A tool spindle's housing holds two 30 × 42 × 7 mm bearings, 52 mm over their outer faces and starting at its lower end, in line with a reducer above. On the spindle's axis, the reducer's face is 139 mm above the lower end and has a 50 mm spigot 3 mm long and M5 threads on a 49.5 mm square; below, M5 screws reach 11 mm in at (±26, ±10) and 5 mm pins 6 mm in at (±26, 0). The plate that these come through has a 37 mm hole and carries the lower bearing's outer ring; a spacer tube, 41.8 mm outside, fills the bore from the upper bearing to the reducer's spigot, with 0.15 mm of play. A sheet cover lies against the sides at x = ±31.5 mm, with M3 screws at heights of 66 and 110 mm, its front leaves room to y = −31.5 mm, and an air cylinder limits the back to y = 37 mm. The reducer's torque peaks at 27 N m, and 480 housings are needed yearly.

Alignment rules this part: two bearings and a reducer must share an axis. I mill it from one 6061-T6 block, 63 × 59 × 139 mm. A 42 mm bore runs right through, and the 50 mm reducer seat, 3.5 mm deep, is bored in the same set-up.

The reducer's screws must come from below, so the four corners are milled away up to a 12 mm top flange. M5 × 20 screws then have room for their heads and enter the reducer by 8 mm. At the inner corners of these cuts the bore keeps a 4.5 mm wall.

The sides stay full width at the middle, 10.5 mm thick, for the cover's M3 threads. Their drilled holes stop 2 mm short of the bore. The pin holes are 8 mm deep with a slip fit, so the housing can be taken off and put back in line.

CAD program (FreeCAD, mm):

```python
"""Spindle housing."""

import FreeCAD as App
import Part
from FreeCAD import Vector

UP = Vector(0, 0, 1)
DOWN = Vector(0, 0, -1)
PITCH = {3: 0.5, 4: 0.7, 5: 0.8, 6: 1, 8: 1.25, 10: 1.5, 16: 2}
CLEARANCE = {3: 3.4, 4: 4.5, 5: 5.5, 6: 6.6, 8: 9}
LEAD_IN = 0.5
DOWEL_SLIP = 5.03
DOWEL_DEEP = 8


def pm(half, middle=0):
    return middle - half, middle + half


def grid(xs, ys, zs):
    xs, ys, zs = ([v] if isinstance(v, (int, float)) else v for v in (xs, ys, zs))
    return [Vector(x, y, z) for x in xs for y in ys for z in zs]


BEARINGS = {"7001": (12, 28, 8), "6900": (10, 22, 6), "6901": (12, 24, 6), "6806": (30, 42, 7)}
SPIGOT = 50
FLANGE_HOLES = pm(24.75)
PLATE_T = 12
SHELF_T = 17
HEAD_COVER = 33
HEAD_COVER_T = 1.5
HOUSING = HEAD_COVER - HEAD_COVER_T
HOUSING_Z = SHELF_T + PLATE_T
HOUSING_L = 139
HOUSING_DOWELS = grid(pm(26), 0, 0)  # for the pins pressed into the plate below
# screws: d, length, way, points
HOUSING_SCREWS = (5, 40, UP, grid(pm(26), pm(10), -HOUSING_Z))
REDUCER_SCREWS = (5, 20, UP, grid(FLANGE_HOLES, FLANGE_HOLES, HOUSING_L - PLATE_T))
COVER_SCREWS = [(3, 8, Vector(-s, 0, 0), grid(s * HEAD_COVER, 0, (66, 110))) for s in (-1, 1)]


def block(xs, ys, zs, r=0):
    """A box between limits, with the edges along Y rounded."""
    low, high = (Vector(*v) for v in zip(*(sorted(v) for v in (xs, ys, zs))))
    size = high - low
    box = Part.makeBox(size.x, size.y, size.z, low)
    if r:
        box = box.makeFillet(r, [e for e in box.Edges if abs(e.tangentAt(e.FirstParameter).y) > 0.99])
    return box


def holes(d, points, way, depth):
    return [Part.makeCylinder(d / 2, depth, p, way) for p in points]


def seat(d, points, way, depth):
    """A bore with a lead-in."""
    cones = [Part.makeCone(d / 2 + LEAD_IN, d / 2, LEAD_IN, p, way) for p in points]
    return holes(d, points, way, depth) + cones


def clearance(d, length, way, points):
    """Clearance holes."""
    return holes(CLEARANCE[d], points, way, length)


def tapped(d, length, way, points):
    """Tapped holes: two pitches past the screw's tip and drilled two more."""
    pitch = PITCH[d]
    return (holes(d, points, way, length + 2 * pitch)
            + holes(round(d - pitch, 1), points, way, length + 4 * pitch))


housing = block(pm(HOUSING), pm(HOUSING - 2), (0, HOUSING_L))

cuts = seat(BEARINGS["6806"][1], [Vector(0, 0, 0)], UP, HOUSING_L)
cuts += seat(SPIGOT, [Vector(0, 0, HOUSING_L)], DOWN, 3.5)
for sx, sy, _ in grid(pm(1), pm(1), 0):
    cuts.append(block((sx * 16.5, sx * 2 * HOUSING), (sy * 19.5, sy * HOUSING), (-PLATE_T, HOUSING_L - PLATE_T), 3.5))
cuts += clearance(*REDUCER_SCREWS)
cuts += tapped(*HOUSING_SCREWS)
cuts += holes(DOWEL_SLIP, HOUSING_DOWELS, UP, DOWEL_DEEP)
for screws in COVER_SCREWS:
    cuts += tapped(*screws)

for tool in cuts:
    housing = housing.cut(tool)

result = housing.removeSplitter()
Part.show(result)
```
